A satellite antenna stands on each rear arm of our drone and needs a weatherproof cap that doesn't block its signal.

Heights are from the upper face of the mounting flange, positions from the antenna's axis. The antenna has a 36 mm base and is 34 mm tall. The flange is round, 54 mm across and 2 mm thick, with screws for plastic, 2.2 mm in diameter, coming up through it at (13.5, ±19). The flange's moulding leaves a gate mark at its edge, up to 6 mm wide, at +y.

Rain may come from any side, and the rotor below stirs it up. Sun all day, -20 to 50 °C, and knocks when the arms are folded. Two per aircraft, so 30,000 a year.

ASA lets radio signals through and keeps its strength in sunlight; a metal cap would shut the antenna in. A plain two-plate injection mould suffices, because the cap tapers from 53 mm across near its foot to 44 mm at the top.

The side wall is about 1.6 mm thick and the top 1.1 mm. Inside, the ceiling is 38.5 mm up, which leaves 4.5 mm above the antenna.

Against rain, a lip hangs 3 mm below the flange's upper face with 0.4 mm of play round it. Water drips from the lip and would have to climb to get in. Four short ribs stand on its outside.

The screw bosses run from the foot to the ceiling and merge with the wall. They stay 3 mm clear of the antenna's base. Their pilot holes are 1.75 mm wide and 8 mm deep, and because the screws enter from below, the outside has no holes. A 0.6 mm notch clears the gate mark.

CAD program (build123d, mm):

```python
"""Antenna cap."""

import math
from build123d import *

DRAFT = 1
LOW_DRAFT = 0.6
SMALL_PILOT = 1.75
SMALL_BOSS = 5
MAST_WALL = 1.5
DOME_SEAT = 27
DOME_TOP = 67
DOME_LIP_R = 29
DOME_R = 26.5
DOME_TOP_R = 22
DOME_SCREWS = [(13.5, -19), (13.5, 19)]


def sin(angle):
    return math.sin(math.radians(angle))


def cos(angle):
    return math.cos(math.radians(angle))


def tan(angle):
    return math.tan(math.radians(angle))


ADD = Mode.ADD
CUT = Mode.SUBTRACT
FLIP = Rot(180, 0, 0)
ORIGIN = [(0, 0)]


def rect(x0, x1, y0, y1, r=0):
    return [(x0, y0, r), (x1, y0, r), (x1, y1, r), (x0, y1, r)]


def turn(corners, angle):
    return [(x * cos(angle) - y * sin(angle), x * sin(angle) + y * cos(angle), *r) for x, y, *r in corners]


def bends(corners):
    """Each corner with its radius, and the directions in and out."""
    points = [Vector(*c[:2]) for c in corners]
    for k, c in enumerate(corners):
        yield points[k], (*c, 0)[2], (points[k] - points[k - 1]).normalized(), (points[(k + 1) % len(points)] - points[k]).normalized()


def inset(corners, by):
    sense = math.copysign(1, sum(math.atan2(u.cross(v).Z, u.dot(v)) for _, _, u, v in bends(corners)))
    moved = []
    for p, r, u, v in bends(corners):
        q = p + Vector(0, 0, sense).cross(u + v) * (by / (1 + u.dot(v)))
        moved.append((q.X, q.Y, r and max(r - by * math.copysign(1, sense * u.cross(v).Z), 0.3)))
    return moved


def outline(corners, on=Plane.XY):
    ends, edges = [], []
    for p, r, u, v in bends(corners):
        half = u.get_angle(v) / 2
        ends.append((p - u * r * tan(half), p + v * r * tan(half)))
        if r:
            edges.append(Edge.make_three_point_arc(ends[-1][0], p + (v - u).normalized() * r * (1 / cos(half) - 1), ends[-1][1]))
    edges += [Edge.make_line(ends[k - 1][1], ends[k][0]) for k in range(len(ends)) if (ends[k - 1][1] - ends[k][0]).length > 1e-6]
    return on.location * Face(Wire(edges))


def stack(levels, on=Plane.XY, mode=ADD):
    """A ruled loft through (outline, height)."""
    loft([outline(corners, on.offset(z)) for corners, z in levels], ruled=True, mode=mode)


def pad(corners, z0, z1, draft=DRAFT, on=Plane.XY, mode=ADD):
    """An extrusion from z0 to z1 that narrows by the draft."""
    if draft:
        stack([(corners, z0), (inset(corners, abs(z1 - z0) * tan(draft)), z1)], on, mode)
    else:
        extrude(outline(corners, on.offset(z0)), z1 - z0, dir=on.z_dir, mode=mode)


def pocket(corners, z0, z1, draft=DRAFT, on=Plane.XY):
    pad(corners, z0, z1, draft, on, CUT)


def posts(spots, d, z0, z1, draft=DRAFT, on=Plane.XY, mode=ADD):
    """Round bosses, d across at z0."""
    high, foot = abs(z1 - z0), (Align.CENTER, Align.CENTER, Align.MIN)
    with Locations(*[on.location * Pos(x, y, z0) * (FLIP if z1 < z0 else Location()) for x, y in spots]):
        if draft:
            Cone(d / 2, d / 2 - high * tan(draft), high, align=foot, mode=mode)
        else:
            Cylinder(d / 2, high, align=foot, mode=mode)


def holes(spots, d, z0, z1, draft=0, on=Plane.XY):
    posts(spots, d, z0, z1, draft, on, CUT)


def turned(profile, on=Plane.XY, mode=ADD, start=0, arc=360):
    """A profile of (radius, height) revolved about the plane's normal."""
    revolve(outline(profile, Plane(on.location * Rot(0, 0, start) * Plane.XZ.location)), Axis(on.origin, on.z_dir), arc, mode=mode)


high, rebate = DOME_TOP - DOME_SEAT, DOME_R + 0.9
with BuildPart() as room:
    turned([(0, 0), (DOME_R - 1.2, 0), (DOME_TOP_R - 1.4, high - MAST_WALL, 1.6), (0, high - MAST_WALL)])
    holes(DOME_SCREWS, SMALL_BOSS - 0.6, 0, high, -LOW_DRAFT)
with BuildPart() as dome:
    turned([(0, high), (DOME_TOP_R, high, 3), (DOME_R, 3.5, 1), (DOME_LIP_R - 0.2, 1.5, 1), (DOME_LIP_R, -3), (rebate + 0.1, -3), (rebate, 0), (0, 0)])
    for angle in range(45, 360, 90):
        pad(turn(rect(rebate + 0.2, DOME_LIP_R + 1.2, -1.6, 1.6, 0.7), angle), -3, 2, 3)
    holes(ORIGIN, 2 * DOME_TOP_R - 9, high, high - 0.4, 60)
    add(room.part, mode=CUT)
    holes(DOME_SCREWS, SMALL_PILOT, 0, 8)
    pocket(rect(-3.2, 3.2, DOME_R - 3, DOME_R + 0.6), 0, 0.6, 10)  # clears the flange's gate mark

result = dome.part
```
